- The part conducts up to 13.1 A from a clamped supply wire to a transformer winding's lead.
- Datum: where the supply wire's axis crosses the clamp screw's; y back, z up, in mm.
- Screw: M3, pointing down, its tip standing on the part at z = 3.2.
- Cage: a steel loop round part and wire, 4.2 wide inside and 6 long, centred on y = 0. Its floor starts at z = −2.1 and rises to press the wire up against the part. The wire's entry is 3.7 square.
- Winding lead: solid copper, 2.24 or 2.65 across, rising at y = 0. It is laid in from the front and soldered once the terminal is mounted. The terminal's plastic underside is at z = −7.2 there.
- An earthed steel strip stands behind, its face at y = 11.5. It needs 6.3 along surfaces.
- Cabinet air reaches 40 °C.
- Each transformer has 18, which makes 10,800 a year.

The current has to get from a screw clamp to a solder joint below the plastic, so the bar is a U lying on its side. It is copper ETP, 1.2 mm thick, punched and bent on a multi-slide machine and then tinned for soldering.

The upper leg is 3.8 mm wide and has 0.2 mm of play on each side in the cage. Its section of 3.8 x 1.2 = 4.56 mm² carries 13.1 A at 2.9 A/mm². With its top at z = 3.2 it leaves 4.1 mm above the cage's floor, more than the 3.7 mm entry. The screw presses down on this leg and the wire presses up beneath it, so the clamping force stays within cage, screw and bar.

The back leg's rear face is at y = 5.2, which keeps 6.3 mm to the earthed strip.

The lower leg is a fork, 5.7 mm below the plastic at the lead, where an iron can reach it. Its 2.8 mm slot opens to the front and takes either lead. The prongs are 1.3 mm wide and are pinched onto the lead before soldering. They make the fork 5.4 mm wide, so the strip starts at that width and is notched to 3.8 mm elsewhere.

The part in FreeCAD (millimetres):

```python
"""Terminal bar. The tap lead is laid into the fork from the front, pinched and soldered."""

import FreeCAD as App
import Part
from FreeCAD import Vector

PRIMARY_WIRE = 2.65
CAGE_LIFT = 4
BAR_W, BAR_T, BAR_Y, FORK_W, FORK_L, FORK_DROP, FORK_SLOT = 3.8, 1.2, 4.6, 5.4, 5.7, 13.5, PRIMARY_WIRE + 0.15
CAGE_L = 6
BAR_TOP = CAGE_LIFT / 2 + BAR_T


def bar_profile():
    top = BAR_TOP - BAR_T / 2
    return [(-CAGE_L / 2, top), (BAR_Y, top), (BAR_Y, -FORK_DROP), (-CAGE_L / 2, -FORK_DROP)]


def bent(profile, t, length, radius):
    """Sheet bent along x."""
    front, top = profile[0]
    back, bottom = profile[2]

    def block(offset, r):
        y = back + offset
        box = Part.makeBox(length, y - front, top - bottom + 2 * offset,
                           Vector(-length / 2, front, bottom - offset))
        edges = [e for e in box.Edges
                 if e.CenterOfMass.y > y - 0.01 and e.BoundBox.XLength > length / 2]
        return box.makeFillet(r, edges)

    return block(t / 2, radius + t).cut(block(-t / 2, radius))


bar = bent(bar_profile(), BAR_T, BAR_W, BAR_T)
fork = Part.makeBox(FORK_W, FORK_L, BAR_T, Vector(-FORK_W / 2, -CAGE_L / 2, -FORK_DROP - BAR_T / 2))
bar = bar.fuse(fork).removeSplitter()

slot = Part.makeBox(FORK_SLOT, CAGE_L, 2 * BAR_T, Vector(-FORK_SLOT / 2, -CAGE_L, -FORK_DROP - BAR_T))
slot_end = Part.makeCylinder(FORK_SLOT / 2, 2 * BAR_T, Vector(0, 0, -FORK_DROP - BAR_T))
bar = bar.cut(slot.fuse(slot_end).removeSplitter())

result = bar.removeSplitter()
Part.show(result)
```
